Air grilles in a cleanroom cabin fold down on two low pivots, one at each side. This is the pivot.

- It joins two upright sheets with 5.2 mm holes in line: the grille's side flange, 1 mm thick, and the cabinet post's wall, 1.2 mm thick. They stand 2 mm apart, with a 1 mm nylon washer between them.
- It goes in from the grille's side. The post is hollow behind its wall.
- The grille with its filter weighs about 4.4 kg, so each pivot carries 4.4 x 9.81 / 2 = 22 N.
- The grille swings by 87.5 degrees at each filter change, every one to six months.
- It must not work loose, but a fitter must be able to take it out again.
- Everything is wiped with 70% isopropanol, at 10 to 35 C.
- We build 1,600 pivots a year.

A headed pin with a clip at its far end can be fitted and removed without turning anything, and no swing of the grille can unscrew it.

The shank is 5 mm, 0.2 mm less than the holes, so it turns freely. Its load is small: 22 N over the 3.1 mm between the middles of the two sheets bends it by 68 N·mm, or about 6 MPa.

The sheets and their gap add up to 1 + 2 + 1.2 = 4.2 mm. The groove begins 4.4 mm from the head, so 0.2 mm of play remains and the clip does not clamp the hinge. The groove is 4 mm across and 0.8 mm wide for a DIN 6799 clip of size 4. It lies past the post's wall, where the grille's weight no longer bends the pin. Behind it 2.2 mm of full shank hold the clip, with a 0.4 mm chamfer to find the holes.

The head is 8 mm across and 1.5 mm thick. The pin is turned from bar in 303, which cuts freely and needs no coating against the wiping.

CAD program (build123d, mm):

```python
"""Grille pin."""

from build123d import *

ON = (Align.CENTER, Align.CENTER, Align.MIN)
THIN = 1  # the grille's side flange
SHEET = 1.2  # the cabinet post's wall
EDGE_BREAK = 0.4  # on small turned pieces
PANEL_GAP = 2
PIVOT_D = 5
PIVOT_GRIP = THIN + SHEET + PANEL_GAP + 0.2
PIN_HEAD, PIN_HEAD_T, PIN_TIP, PIN_GROOVE, PIN_GROOVE_W = 8, 1.5, 3, 4, 0.8  # groove for DIN 6799 size 4


def disc(diameter, low, high, mode=Mode.ADD):
    with Locations((0, 0, low)):
        Cylinder(diameter / 2, high - low, align=ON, mode=mode)


groove = (-PIVOT_GRIP - PIN_GROOVE_W, -PIVOT_GRIP)
with BuildPart() as pin:
    disc(PIN_HEAD, 0, PIN_HEAD_T)
    disc(PIVOT_D, groove[1], 0)
    disc(PIN_GROOVE, *groove)
    disc(PIVOT_D, -PIVOT_GRIP - PIN_TIP, groove[0])
    chamfer(pin.edges().sort_by(Axis.Z)[0], EDGE_BREAK)

result = pin.part
```
